Please design the base of a pallet robot's welded frame, 60 a year. Datum: centre of its top face, y lengthwise.

- Side walls: outer faces at x = ±373. Cross walls: |y| 266 to 270. End walls: out to |y| = 510.
- Four lift pedestals at (±110, ±215), flange 78 mm, M5 on a 64 mm circle. Each presses down with up to 2.2 kN, and all must sit at one height.
- Lift gearbox plate: M5 at (±30, 45) and (±30, 165).
- Drive wheels 200 × 50 mm at x = ±340, y = 0, axles 58 mm up. Their arms, |x| 282 to 307, run 8 mm above the base's top face and drop 10.5 mm at the axle.
- Castors swing beyond |x| = 160, outside the cross walls.
- Battery, 20 kg, 230 × 212 mm, at y = -388.
- Charging block at y = -130, body 66 × 50 mm, facing the ground. M5 at (±42, -112) and (±42, -148).
- Three servo drives at (±215, -130) and (215, 130), each with M4 on 56 × 130 mm.
- Electronics plate at y = 390, M4 on 270 × 170 mm. Charge fuse: M4 at (±40, -20). Wheel arches: M4 at (±340, ±124).
- Arm stops: M8 screws from below at |x| = 271 and 318, y = 150.
- Welded tabs, x × y: cross walls 30 × 4 mm at (±220, ±268), gussets 8 × 30 mm at (±161, ±220), arm pivot lugs 8 × 30 mm at (±276, -220) and (±365, -220), chain tensioner's lug 16 × 8 mm at (0, 149).

Warehouse floors are scrubbed wet.

The frame is built up from this plate, so it is one laser-cut piece of 6 mm S355, powder coated with the frame.

Its outline follows the wheels. The middle is 756 mm wide. Beyond the cross walls it narrows to 320 mm, which frees the castors. At each drive wheel it is cut back to |x| = 312, and to 264 within 66 mm of the axle, because the arm drops further than its 8 mm of clearance.

Slots with 0.3 mm of play take the tabs of bulkheads, gussets and lugs, so the frame holds itself in position for welding.

Welding pulls the plate out of flat. The four pedestal seats, 78.2 mm across and 1 mm deep, are therefore milled afterwards in the welded frame, which brings them to one height. That leaves 5 mm for the M5 threads, one diameter. Seats and threads are masked for the powder coat, which at about 0.1 mm a face would fill the 0.2 mm of play round a flange.

A 68 × 52 mm window lets the charging block through.

The model, in build123d:

```python
"""Floor plate."""

import math
from build123d import *

POST_Y = 215
FLOOR_Z = 42
FLOOR_T = 6
WALL_T = 4
PLATE_T = 8
CORE_X = 373
CORE_Y = 510
BAY_Y = 266
WELL_X = 160
GUSSET_X = 157
TAB_W = 30
TAB_PLAY = 0.3
FOOT_TAB = 220
ARCH_X = 309
ARCH_SCREW = (340, 124)
ARM_X = 282
ARM_T = 25
ARM_MID = ARM_X + ARM_T / 2
LUG_GAP = 2
LUG_X = (ARM_X - LUG_GAP - PLATE_T, CORE_X - WALL_T - PLATE_T)
BUFFER_Y = 150
BRIDGE_LEG = 16
BRIDGE_SPAN = ARM_T + 6
SCREW_X = 110
PEDESTAL_Z = FLOOR_Z - 1
FLANGE_D = 78
FLANGE_PCD = 64
SPROCKET_Y = 105
TENSION_GRID = (60, 120)
PUSH_Y = 145
PUSH_W = 24
BATTERY_Y = -388
FUSE_PITCH = 80
SERVO_AT = (215, 130)
SERVO_GRID = (56, 130)
CHARGER_Y, CHARGER_GRID, CHARGE_FUSE_Y = -130, (84, 36), -20
TRAY_Y = 390
TRAY_GRID = (270, 170)
CUT = Mode.SUBTRACT


def four(*points):
    """Each point in all four quarters: near left, near right, far left, far right."""
    return [(sx * x, sy * y) for sy in (-1, 1) for sx in (-1, 1) for x, y in points]


def grid(size, at=(0, 0)):
    return [(at[0] + x, at[1] + y) for x, y in four((size[0] / 2, size[1] / 2))]


def ring(d, count, start=45):
    return [(d / 2 * math.cos(a), d / 2 * math.sin(a)) for a in (math.radians(start + 360 * k / count) for k in range(count))]


def both_sides(half):
    return half + [(-x, y) for x, y in half[::-1]]


def all_round(quarter):
    return both_sides([(x, -y) for x, y in quarter] + quarter[::-1])


def slab(points, thickness, plane=Plane.XY, r=0, mode=Mode.ADD):
    """Extrudes an outline, its corners rounded by r."""
    with BuildSketch(plane) as outline:
        Polygon(*points, align=None)
        if r:
            fillet(outline.vertices(), r)
    extrude(outline.sketch, amount=thickness, dir=plane.z_dir, mode=mode)


def bosses(points, d, height, plane=Plane.XY, mode=Mode.ADD):
    with BuildSketch(plane) as circles:
        with Locations(*points):
            Circle(d / 2)
    extrude(circles.sketch, amount=height, mode=mode)


def holes(points, d, depth, plane=Plane.XY):
    bosses(points, d, depth, plane, CUT)


def windows(boxes, depth, plane=Plane.XY, r=8):
    """Cuts openings, each given as left, right, bottom, top."""
    with BuildSketch(plane) as openings:
        for u0, u1, v0, v1 in boxes:
            with Locations(((u0 + u1) / 2, (v0 + v1) / 2)):
                RectangleRounded(abs(u1 - u0), abs(v1 - v0), r)
    extrude(openings.sketch, amount=depth, mode=CUT)


CLEAR = {4: 4.5, 5: 5.5, 6: 6.6, 8: 9, 10: 11}  # ISO 273 medium


def level(points, z):
    return [(x, y, z) for x, y in points]


JACKS = four((SCREW_X, POST_Y))
SERVOS = [(-SERVO_AT[0], -SERVO_AT[1]), (SERVO_AT[0], -SERVO_AT[1]), SERVO_AT]
SERVO_SCREWS = [p for at in SERVOS for p in grid(SERVO_GRID, at)]
PEDESTAL_SCREWS = [(x + u, y + v) for x, y in JACKS for u, v in ring(FLANGE_PCD, 4)]
TENSION_SCREWS = grid(TENSION_GRID, (0, SPROCKET_Y))
CHARGER_SCREWS = grid(CHARGER_GRID, (0, CHARGER_Y))
TRAY_SCREWS = grid(TRAY_GRID, (0, TRAY_Y))
CHARGE_FUSE_SCREWS = [(s * FUSE_PITCH / 2, CHARGE_FUSE_Y) for s in (-1, 1)]


def tabs(centres, size, mode=Mode.ADD):
    """Tabs, or the slots that take them."""
    with Locations(*centres):
        Box(*[v + TAB_PLAY * (mode == CUT) for v in size], mode=mode)


PEDESTAL_SEAT, PUSH_TAB = FLANGE_D + 0.2, (PUSH_W - 8, PLATE_T, FLOOR_T)
BRIDGE_FEET = [s * (BRIDGE_SPAN + BRIDGE_LEG) / 2 for s in (-1, 1)]
BRIDGE_SCREWS = [(s * ARM_MID + x, BUFFER_Y) for s in (-1, 1) for x in BRIDGE_FEET]

wheel_way = [(CORE_X + 5, 98), (ARCH_X + 3, 98), (ARCH_X + 3, 66), (ARM_X - 18, 66)]
with BuildPart() as floor:
    slab(all_round([(WELL_X, CORE_Y + 5), (WELL_X, BAY_Y + 10), (CORE_X + 5, BAY_Y + 10), *wheel_way]), -FLOOR_T, r=4)
    windows([(-82, 82, BATTERY_Y - 70, BATTERY_Y + 70)], -FLOOR_T, r=15)
    windows([(-34, 34, CHARGER_Y - 26, CHARGER_Y + 26)], -FLOOR_T, r=3)
    tabs(level(four((FOOT_TAB, BAY_Y + WALL_T / 2)), -FLOOR_T / 2), (TAB_W, WALL_T, FLOOR_T), CUT)
    tabs(level(four((GUSSET_X + PLATE_T / 2, FOOT_TAB)) + four(*[(x + PLATE_T / 2, FOOT_TAB) for x in LUG_X])[:4], -FLOOR_T / 2), (PLATE_T, TAB_W, FLOOR_T), CUT)
    tabs([(0, PUSH_Y + PLATE_T / 2, -FLOOR_T / 2)], PUSH_TAB, CUT)
    holes(BRIDGE_SCREWS, CLEAR[8], -FLOOR_T)
    holes(JACKS, PEDESTAL_SEAT, PEDESTAL_Z - FLOOR_Z)  # milled after welding
    holes(PEDESTAL_SCREWS + TENSION_SCREWS + CHARGER_SCREWS, 5, -FLOOR_T)
    holes(SERVO_SCREWS + TRAY_SCREWS + CHARGE_FUSE_SCREWS + four(ARCH_SCREW), 4, -FLOOR_T)

result = floor.part
```
